Between shoulder and elbow of a counter-top robot arm runs a link that must be light and stiff. Two end collars are already designed; each is bonded in.

- The collars' shoulders stand 304 mm apart and are Ø93 at the edge.
- Each collar has a spigot 20 mm long: Ø87.96 for the first 3 mm from the shoulder, then Ø87.66.
- A 3 mm pin stands out of each spigot, 10 mm from the shoulder, to a radius of 45.2 mm. Both pins must end up at the same angle.
- The arm's leads run through the middle.
- Load: 157 N m in bending or in twist, both reversing.
- Visible from all sides, splashed with coffee.
- Quantity: 300 a year.

Stiffness for little weight means a thin tube as wide as the collars allow. Extruded 6061-T6 tube comes near to size; it is turned to Ø93 outside and bored only at its ends. The middle keeps an 86 mm bore, a 3.5 mm wall.

Each end has two diameters. Ø88 takes the spigot's land at the mouth, and a narrower Ø87.7 land takes its tip, so the collar is centred at both ends. Between them lies a glue line of 0.17 mm, about 13 mm long. Bending shears it with 157 N m / (π x 44² x 13), or 2 MPa.

The thinnest free section is just past the spigot's tip, with a wall of 2.65 mm. It sees about 10 MPa.

One keyway, 3.04 mm wide, is broached right through to a radius of 45.4 mm. It clocks both pins alike in one cut and leaves 1.1 mm of wall outside it. Paint covers the outside.

CAD program (build123d, mm):

```python
"""Upper tube."""

import math
from build123d import *

UPPER_ARM = 490
FIT = 0.02  # off the radius of a spigot or a bonded seat
LEAD = 0.5  # lead-in chamfer
FLANGE = 8  # from a housing's output end to the face of its output flange
TUBE_WALL = 0.85
TUBE_GLUE = 0.025
LINING = 0.5
ENCODER_T, ENCODER_HUB = 1.5, 3.2
HEAVY_PLUG = (18, 13, 7)
LIGHT_PLUG = (14, 6.8, 4.2)
TIE_T = 1
ANCHOR_H = 1.5
ANCHOR_T = 0.4


class Large:
    """Axes 1 to 3. Origin where the axis meets that of the side port; +z to the cap, +x to the port."""

    name = "Large"
    r, end, port, port_r, blend = 58, -58, 67, 57, 8
    seam, seam_angle = 48, 20  # the slanted face under the cap
    top, cap_wall, cap_edge, cap_flat, cap_bevel = 74, 2.5, 3, 35, 38
    pipes = [(30, 24), (35, 24), (34, -31)]
    button, button_recess = (41, -25), 11
    screw, port_circle, port_screws, port_dowel = 4, 50.5, 12, 15
    flange_r, rim_circle, rim_screws = 56, 52, 12
    # All that follows lies inside
    port_bore, gear_room, sleeve, cap_room = 44, 51, 55, 54
    cap_corner, bevel_corner, boss_root = 1.5, 3, 1.25  # radii inside the cap
    dowel, dowel_in, dowel_out = 4, 4.5, 3.5
    hub_r, radial_angles, radial_length = 40, [a + side for a in range(15, 360, 30) if a % 180 != 15 for side in (-5, 5)], 16
    # Crossed roller bearing and strain wave set, size 25
    gear_size, roller_r, roller, bearing_r, bearing_bore, bearing_w, pilot_r = 25, 29, 5, 42.5, 10, 17, 14
    out_screw, out_circle, out_screws, out_length = 5, 21, 8, 10
    pitch_r, cup, boss_r, boss_t, boss_circle, boss_screw, boss_screws, boss_length = 31.75, 22, 20, 5, 15, 6, 8, 12
    spline_r, spline_w, spline_seat, spline_circle, spline_screws = 42.5, 10, 4, 37.5, 12
    gear_circle, gear_screws, gear_length, gear_sink, gear_turn, unit_length, spline_gap = spline_circle, spline_screws, 50, 7, 0, 40, 0
    case_r, case_lip, o_ring, cord, seal, seal_land = 46.5, 3, 66, 1.5, (47, 52), 49.5
    wave_screw, wave_circle, wave_screws, wave_length, wave_web = 2.5, 12.6, 4, 10, 6
    # Motor, shaft and its bearings
    web_top, stator_r, stack, winding, rim, gap_r, magnet_bore, overhang = 2, 42.5, 13, 5.5, 2.2, 31.5, 25.5, 2
    journal, ball_inner, ball_outer, ball_w, lip = 15, 17, 21, 7, 19
    shaft_bore, bush_seat, neck, flat, tube_d = 10.25, 10.7, 12.5, 11.8, 19
    seat, rear_bearing, preload, plate_top, plate_circle, plate_turn, plate_length = 28, 26, 1, 35.5, 48.5, 40, 10
    # Brake, encoders and board
    brake_t, brake_root, brake_tip, clip_t, clip_groove, clip_lug = 1.52, 23, 27, 1.2, 11.95, 4.4
    clutch, clutch_t, clutch_turns, clutch_r, thrust_t, clutch_floor = 4, 0.5, 4, 18, 0.91, 2
    solenoid, solenoid_at, solenoid_screw, bolt, stroke = (20, 12, 10), 29, 3, (4, 6), 4
    output_ring, output_track, motor_ring = 22.2, 18.4, (24, 28)
    pillar, pillar_screw, pillar_flats, upper_pillar = 15, 3, 5.5, 8
    pillars = [(23, 42), (-37, 30), (-37, -30), (23, -42)]
    board_r, board_flat, board_hole = 52, 38, 12
    port_tie, motor_plug, brake_plug, release_plug = (40.5, 0, 60), (-6, -43, 180), (-38, 14, 60), (31, 11, 270)  # x, y, and the way its wires leave
    axis_angle, tie_at, plug_room, arch = 90, 20, 9, 9  # plug_room: free behind a power plug, to mate it
    harness_plug, wire, lane, lead_r, lead, pipe_length = HEAVY_PLUG, 2.7, 2.8, 38.5, 2, 20
    rated, peak = 105, 157  # 1.4 N m x 100 x 0.75 and the drive's limit of 20 A; the gear bears 140 on average and 204 repeatedly


class Small:
    """Axes 4 to 6, in the same frame. Above the port's axis the housing is D-shaped."""

    name = "Small"
    r, end, port, port_r, blend, flat_end = 36.5, -40, 50, 36, 5, 44
    seam, seam_angle = 23, 19
    top, cap_wall, cap_edge = 43, 2, 2
    pipes = [(27, 24), (31, 24), (29, -29)]
    button, button_recess, dimple, screw_pad = (35, -18), 8, (-17, 0), 12
    corner_screws, corner_pad = [(38, 30), (38, -30)], 10.5
    screw, port_circle, port_screws, port_dowel = 3, 32, 10, 54
    flange_r, rim_circle, rim_screws = 35, 32, 12
    # All that follows lies inside
    port_bore, gear_room, sleeve, cap_room, bay = 27.5, 31.5, 35, 33, (40, 44)
    cap_corner, boss_root = 1, 0.8
    dowel, dowel_in, dowel_out = 3, 3.5, 2.5
    hub_r, radial_angles, radial_length = 25, [a for a in range(18, 360, 36) if a % 180 != 54], 10
    # Strain wave set, size 14. Its crossed roller bearing fills the housing: at the forearm's root it takes the elbow's torque as a
    # tilting moment, 145 N m at the peak against a static rating of 10 kN x 22 mm = 220
    gear_size, roller_r, roller, bearing_r, bearing_bore, bearing_w, pilot_r = 14, 22, 4, gear_room, 5.8, 10, 8
    out_screw, out_circle, out_screws, out_length = 3, 12, 8, 10
    pitch_r, cup, boss_r, boss_t, boss_circle, boss_screw, boss_screws, boss_length = 17.8, 18.5, 11.5, 3, 8.5, 3, 8, 8
    spline_r, spline_w, spline_seat, spline_circle, spline_screws = 25, 6, 2.5, 22, 6
    gear_circle, gear_screws, gear_length, gear_sink, gear_turn, unit_length, spline_gap = 28, 12, 35, 3.2, 15, 12, 0.1
    case_r, o_ring, cord, seal, seal_land = 31.45, 37, 1, (31.75, 34.5), 34.2
    wave_screw, wave_circle, wave_screws, wave_length, wave_web = 2, 8, 4, 8, 4
    # Motor, shaft and its bearings
    web_top, stator_r, stack, winding, rim, gap_r, magnet_bore, overhang = 2, 25, 8, 4, 1.6, 17.5, 13, 1
    journal, ball_inner, ball_outer, ball_w, lip = 10, 11.3, 13.5, 4, 12.2
    shaft_bore, bush_seat, neck, flat, tube_d = 6, 6.4, 8, 7.5, 11
    seat, rear_bearing, preload, plate_top, plate_circle, plate_turn, plate_length = 11.5, 16.7, 0.8, 22.5, 29, 0, 12
    # Brake, encoders and board
    brake_t, brake_root, brake_tip, clip_t, clip_groove, clip_lug = 1.21, 15.5, 18.5, 1, 7.6, 3.7
    clutch, clutch_t, clutch_turns, clutch_r, thrust_t, clutch_floor = 1.2, 0.2, 3, 11.3, 0.61, 1.5
    solenoid, solenoid_at, solenoid_screw, bolt, stroke = (12, 10, 7), 20, 2, (3, 5), 3
    output_ring, output_track, motor_ring = 14.5, 11.2, (16, 19)
    pillar, pillar_screw, pillar_flats = 10, 2.5, 5
    pillars = [(-29.5, 0), (14.5, 25), (14.5, -25)]
    board_r, board_flat, board_hole = 32.5, 27, 8
    port_tie, motor_plug, brake_plug, release_plug, tool_plug = (31, 0, 0), (-5, -25.5, 180), (-22, 13, 60), (25, -10, 0), (26, 13.2, 0)
    axis_angle, tie_at, plug_room, arch = 120, 10, 6, 3.7
    harness_plug, wire, lane, lead_r, lead, pipe_length = LIGHT_PLUG, 1.7, 2, 25, 1.4, 6
    rated, peak = 11, 28  # the gear's largest average and repeated peak; the motor gives 0.25 N m x 100 x 0.75


for s in (Large, Small):  # levels along the axis
    s.face = s.end - FLANGE
    s.bearing_low = s.end + 1
    s.cup_low = s.bearing_low + s.bearing_w
    s.spline_low = s.cup_low + s.cup
    s.web_low = s.spline_low + s.spline_w
    s.floor = s.web_low - s.spline_seat
    s.shaft_low = s.spline_low + s.wave_web
    s.front_bearing = s.web_top - s.ball_w
    s.stack_low = s.web_top + 1 + s.winding
    s.magnet_low, s.magnet_high = s.stack_low - s.overhang, s.stack_low + s.stack + s.overhang
    s.winding_top = s.stack_low + s.stack + s.winding
    s.winding_r = (s.stator_r - s.rim + s.gap_r + 1.3) / 2
    s.neck_low = s.rear_bearing + s.ball_w + 0.8
    s.thrust_low = s.neck_low + s.clutch
    s.brake_low = s.thrust_low + s.thrust_t + LINING
    s.clutch_top = s.brake_low + s.brake_t + LINING
    s.clip_low = s.clutch_top + s.clutch_floor
    s.hub_step = s.clip_low + s.clutch_floor
    s.board_low = s.plate_top + s.pillar
    s.encoder_top = s.board_low - 1.4
    s.shaft_high = s.encoder_top - ENCODER_T - 0.3
    s.tube_low, s.tube_high = s.face + 1, s.encoder_top + ENCODER_HUB
    s.tube_bore, s.tube_seat = s.tube_d - 2 * TUBE_WALL, s.tube_d + 2 * TUBE_GLUE
    s.hub_dowels, s.ledge_bore, s.ledge = s.hub_r - 6, s.hub_r - 11, s.dowel_out + 2
    s.slot_w, s.slot_depth = s.dowel + 2 * FIT, s.dowel_out + 0.3
    s.ear = s.solenoid[1] / 2 + s.solenoid_screw + 0.5
    s.bundle, s.tie_high = 3 * s.lane, ANCHOR_H + s.lane / 2
    s.bridge = s.bundle + 2 * (TIE_T + 2 * ANCHOR_T)
UPPER_TUBE_R, UPPER_TUBE_BORE, UPPER_SEAT = 46.5, 43, 44
UPPER_COLLAR = 26
BOND = 20
BOND_GAP, BOND_LAND = 0.15, 3  # the epoxy lies between two lands that centre the spigot
KEY = 3
KEY_OUT = 1.2
UPPER_TUBE = UPPER_ARM - 2 * (Large.port + UPPER_COLLAR)


def chamfered(corners):
    """The points of an outline; a corner (r, z, c) is broken by a chamfer c."""
    points = []
    for before, corner, after in zip(corners[-1:] + corners[:-1], corners, corners[1:] + corners[:1]):
        if len(corner) == 2:
            points.append(corner)
            continue
        for other in (before, after):
            share = corner[2] / math.dist(corner[:2], other[:2])
            points.append((corner[0] + (other[0] - corner[0]) * share, corner[1] + (other[1] - corner[1]) * share))
    return points


def half_section(corners):
    """The sketch that a round piece is revolved from."""
    with BuildSketch(Plane.XZ) as section:
        with BuildLine():
            Polyline(*chamfered(corners), close=True)
        make_face()
    return section.sketch


def tube_outline(r, bore, seat, length):
    """Each seat ends in a narrower land for the spigot's tip."""
    step, deep = BOND - BOND_LAND, BOND + 1
    end = [(bore, deep), (seat - BOND_GAP, deep), (seat - BOND_GAP, step), (seat, step - LEAD), (seat, 0, LEAD), (r, 0, 0.3)]
    return end + [(x, length - z, *edge) for x, z, *edge in end[::-1]]


def keyway_depth(seat):
    """From the axis."""
    return seat + KEY_OUT + 0.2


def upper_tube_outline():
    return tube_outline(UPPER_TUBE_R, UPPER_TUBE_BORE, UPPER_SEAT, UPPER_TUBE)


outline = upper_tube_outline()
seat = UPPER_SEAT
length = UPPER_TUBE

with BuildPart() as tube:
    revolve(half_section(outline), Axis.Z)
    Box(keyway_depth(seat), KEY + 2 * FIT, length, align=(Align.MIN, Align.CENTER, Align.MIN), mode=Mode.SUBTRACT)

result = tube.part
```
